Bellows that keep slurry off a dicing saw's chuck drive end at a fixed plate at each end of its travel; the machine has two and 400 are needed a year. From the plate's face toward the drive, the case's end wall is 14.5 mm behind, and from the case floor up, the bellows' frame, 290 mm wide, lies against that face between 37.5 and 87.5 mm, then hooks over the plate's top at 89 mm onto a gasket that spans 3 to 14 mm behind the face and 132 mm to each side of the middle. Three M3 screws press the gasket from above, 9 mm behind the face, at the middle and 120 mm to each side; two splash walls end against the same face with their outer sides 127 mm from the middle, and the surroundings are wet with deionised water and silicon.

The plate has to seal both to the floor and to a removable bellows frame. An angle of 304, 1.52 thick, does both: the upright is welded down, and the top is folded back as a level seat for the gasket. It is laser-cut, folded and passivated after welding.

The upright is 290 wide, as wide as the frame, so the frame's legs are backed outside the splash walls too. It has no holes. All three are in the seat, 89 above the floor and under the gasket, where standing water doesn't reach them.

The seat is 14 deep, which carries the gasket's full width and still leaves 0.5 to the end wall. Its holes are 4.2 for pressed-in M3 nuts, since the sheet alone would give three turns of thread.

CAD program (build123d, mm):

```python
"""End plate. X runs from its face toward the case's end wall, Y from its middle, and Z from the ground under the machine: the case floor is at 757.52."""

from dataclasses import dataclass, replace
from build123d import *

UP = (0, 0, 1)
DOWN = (0, 0, -1)
RIGHT = (1, 0, 0)
BACK = (0, 1, 0)
CUT = Mode.SUBTRACT
THIN = 1.21
SHEET = 1.52
DECK_Z = 756
CASE_FLOOR = DECK_Z + SHEET
DECK_UNDER = 845
DECK_TOP = DECK_UNDER + SHEET
BELLOWS_HALF = 145
LAP_W = 14
GASKET_SET = 0.8
LAP_TOP = DECK_TOP + GASKET_SET + THIN


def facing(point, way):
    """The place at point whose Z looks along way."""
    return Plane(point, z_dir=way).location


def about(middle, half):
    return middle - half, middle + half


PITCH = {3: 0.5, 4: 0.7, 5: 0.8, 6: 1, 8: 1.25, 12: 1.75, 16: 2}
RIVET_NUT_D = {3: 5, 4: 6, 5: 7}
CLINCH_NUTS = {3: (4.2, 6.3, 1.5), 4: (5.4, 7.9, 2)}


@dataclass(frozen=True)
class Fixing:
    """Like screws. Each place lies under a head; the shank passes grip before its thread bites. A thin wall has a nut."""
    head: str
    d: int
    length: int
    grip: float
    places: tuple
    nut: str = ""
    wall: float = 0

    @property
    def name(self):
        return f"{self.head} screw M{self.d}x{self.length}"

    @property
    def nut_name(self):
        return f"{self.nut} nut M{self.d}"

    @property
    def hole(self):
        return RIVET_NUT_D[self.d] if self.nut == "Rivet" else CLINCH_NUTS[self.d][0] if self.nut else self.d

    def in_tube(self):
        return replace(self, nut="Rivet", wall=0)

    def in_sheet(self, wall):
        return replace(self, nut="Clinch", wall=wall)

    def at(self, *places):
        return replace(self, places=tuple(place * seat for place in places for seat in self.places))

    def seen_from(self, place):
        return self.at(place.inverse())


def fixing(head, d, length, way, grip, seats):
    return Fixing(head, d, length, grip, tuple(facing(seat, -Vector(way)) for seat in seats))


BELLOWS_SCREWS = fixing("Button", 3, 6, DOWN, THIN + GASKET_SET, [(9, y, LAP_TOP) for y in (-120, 0, 120)]).in_sheet(SHEET)


def rounds(places, d, zs, mode=Mode.ADD):
    with Locations(*[place * Pos(0, 0, sum(zs) / 2) for place in places]):
        Cylinder(d / 2, abs(zs[1] - zs[0]), mode=mode)


def tap(screws):
    """Tapped holes, or plain ones for the screws' nuts."""
    rounds(screws.places, screws.hole, (-screws.length - 3 * PITCH[screws.d], -screws.grip), CUT)


def outline(points):
    """A face through (u, v), or (u, v, radius) at a rounded corner."""
    area = sum(a[0] * b[1] - b[0] * a[1] for a, b in zip(points, points[1:] + points[:1]))
    with BuildSketch(mode=Mode.PRIVATE) as sketch:
        Polygon(*[p[:2] for p in points[::1 if area > 0 else -1]], align=None)
        for u, v, radius in (p for p in points if len(p) == 3):
            fillet(sketch.vertices().sort_by_distance((u, v, 0))[0], radius)
    return sketch.sketch


def prism(axis, shape, span, mode=Mode.ADD):
    """Extrudes an outline or sketch along X (drawn in y, z), Y (x, z) or Z (x, y)."""
    plane, way = {"X": (Plane.YZ, RIGHT), "Y": (Plane.XZ, BACK), "Z": (Plane.XY, UP)}[axis]
    face = outline(shape) if isinstance(shape, list) else shape
    extrude(Pos(Vector(way) * min(span)) * (plane * face), abs(span[1] - span[0]), dir=way, mode=mode)


def beside(line, distance):
    """The line's corners, moved to its left."""
    ways = [(Vector(b[:2]) - Vector(a[:2])).normalized() for a, b in zip(line, line[1:])]
    normals = [Vector(-w.Y, w.X) for w in (ways[0], *ways, ways[-1])]
    moved = [Vector(p[:2]) + (m + n) * (distance / (1 + m.dot(n))) for p, m, n in zip(line, normals, normals[1:])]
    return [(p.X, p.Y) for p in moved]


def sheet_section(line, t):
    """Sheet that lies to the left of the line. It is bent at an inner radius of one thickness, unless a corner names the line's own."""
    other, near, far = beside(line, t), [], []
    for before, corner, after, opposite in zip(line, line[1:], line[2:], other[1:]):
        a, b, c = (Vector(point[:2]) for point in (before, corner, after))
        left = (b - a).cross(c - b).Z > 0
        radius = corner[2] if len(corner) == 3 else (1 + left) * t
        near.append((*corner[:2], radius))
        far.append((*opposite, radius - t if left else radius + t))
    return outline([line[0], *near, line[-1], other[-1], *far[::-1], other[0]])


def folded(axis, line, span, t):
    prism(axis, sheet_section(line, t), span)


with BuildPart() as p:
    folded("Y", [(LAP_W, DECK_TOP), (0, DECK_TOP), (0, CASE_FLOOR)], about(0, BELLOWS_HALF), SHEET)
    tap(BELLOWS_SCREWS)

result = p.part
```
